- Two of these stand on the robot half of a tool changer, 180 mm apart. They guide the tool half in and carry all torsion.
- Datum: the robot half's face, on the pin's axis.
- Mating bushing: 14.03 mm bore with a 1 mm chamfer, from 1 to 17 mm above the datum when coupled. Behind it, a 15 mm hole ends 33 mm above the datum.
- Sideways load: 12.6 kN each, from 2,260 N m.
- Docking starts up to 2 mm off centre. When the halves are still 15.5 mm apart, the error must be under 0.8 mm, because other contacts meet there.
- Body: aluminium 7075-T6, 52 mm thick, solid within 13 mm of the axis. The seat is yours to define.
- It must be replaceable from the face.
- Yearly number: 1,000.

The bushing's chamfer and the pin's 8 mm parallel land leave contact from 2 to 8 mm above the face. The load therefore acts 5 mm out, and the 14 mm root sees 12,600 x 5 / 269 = 234 MPa in bending. A 0.5 mm radius eases that corner.

Above the land, the pin tapers to 10.5 mm at 28 mm and ends at 7.5 mm, so it catches an error of 4 mm. With the halves 15.5 mm apart, it measures 12.5 mm at the edge of the bushing's bore, which leaves 0.76 mm of sideways error.

Aluminium is the softer partner, so the pin sits deep. A 22 mm flange, 3 mm thick, lies flush in the face, a ground 14 mm shank reaches 26 mm down, and an M10 thread below pulls it tight. A 4 mm hexagon socket in the tip lets a fitter change it from the front.

It is 420 stainless, turned and broached, hardened above the thread, then ground.

CAD program (FreeCAD, mm):

```python
"""Alignment pin."""

import math
import FreeCAD as App
import Part
from FreeCAD import Vector

Z = Vector(0, 0, 1)
G18, G14, G38 = 9.73, 13.16, 16.66  # ISO 228 pipe threads
PITCH = {2.5: 0.45, 3: 0.5, 4: 0.7, 5: 0.8, 6: 1, 8: 1, 10: 1.5, 12: 1.75, 20: 1.5, G18: 0.907, G14: 1.337, G38: 1.337}
LEAD_IN = 0.5
ROOT_RADIUS = 0.5  # in the corners of hardened pieces
SOCKET_PILOT, SOCKET_CHIPS = 0.1, 0.6  # a broached socket's hole is so much wider and deeper
GROUND_PLAY = 0.02
PIN_D, PIN_LENGTH, PIN_LAND, PIN_TIP_D, PIN_FLANGE_D, PIN_FLANGE = 14, 30, 8, 10.5, 22, 3
PIN_PILOT_R, PIN_FLANGE_R = (PIN_D - GROUND_PLAY) / 2, (PIN_FLANGE_D - GROUND_PLAY) / 2
PIN_SEAT, PIN_STUD, PIN_KEY = 26, 40, 4  # each pin carries 12.6 kN of the rated 2260 N m


def holes(piece, d, depth, points):
    """Holes from the given mouths; a tapped hole has its thread's major diameter."""
    for x, y, z in points:
        piece = piece.cut(Part.makeCylinder(d / 2, depth, Vector(x, y, z - depth)))
    return piece


def socket(piece, key, depth, z):
    """A hexagon socket down from z."""
    r = key / 2 / math.cos(math.pi / 6)
    corners = [Vector(r * math.cos(i * math.pi / 3), r * math.sin(i * math.pi / 3), z) for i in range(6)]
    hexagon = Part.Face(Part.makePolygon(corners + corners[:1]))
    return piece.cut(hexagon.extrude(Z * -depth))


def broached_socket(piece, key, z, depth):
    piece = holes(piece, key + SOCKET_PILOT, depth + SOCKET_CHIPS, [(0, 0, z)])
    return socket(piece, key, depth, z)


def round_corners(piece, radius, *corners):
    """Rounds the corners of a turned piece at these (radius, z)."""
    circles = [e for e in piece.Edges if isinstance(e.Curve, Part.Circle)]
    return piece.makeFillet(radius, [e for e in circles if any(math.dist((e.Curve.Radius, e.Curve.Center.z), corner) < 0.001 for corner in corners)])


def half_section(points):
    """The face to revolve, from (radius, z) corners."""
    corners = [Vector(r, 0, z) for r, z in points]
    return Part.Face(Part.makePolygon(corners + corners[:1]))


def stud(size, pitch, top, end):
    """The corners of a threaded end under a shoulder: relief, thread and chamfer."""
    root = size / 2 - 0.7 * pitch
    return [(root, top), (root, top - 1.5 * pitch), (size / 2, top - 1.5 * pitch), (size / 2, end + 0.7 * pitch), (root, end), (0, end)]


PIN_SECTION = [
    (0, PIN_LENGTH), (PIN_TIP_D / 2 - 1.5, PIN_LENGTH), (PIN_TIP_D / 2, PIN_LENGTH - 2), (PIN_D / 2, PIN_LAND), (PIN_D / 2, 0), (PIN_FLANGE_R, 0),
    (PIN_FLANGE_R, -PIN_FLANGE), (PIN_PILOT_R, -PIN_FLANGE), (PIN_PILOT_R, LEAD_IN - PIN_SEAT), (PIN_D / 2 - LEAD_IN, -PIN_SEAT),
    *stud(10, PITCH[10], -PIN_SEAT, -PIN_STUD)]

pin = half_section(PIN_SECTION).revolve(Vector(0, 0, 0), Z, 360)
pin = round_corners(pin, ROOT_RADIUS, (PIN_D / 2, 0), (PIN_PILOT_R, -PIN_FLANGE))
pin = broached_socket(pin, PIN_KEY, PIN_LENGTH, PIN_KEY)

result = pin
Part.show(result)
```
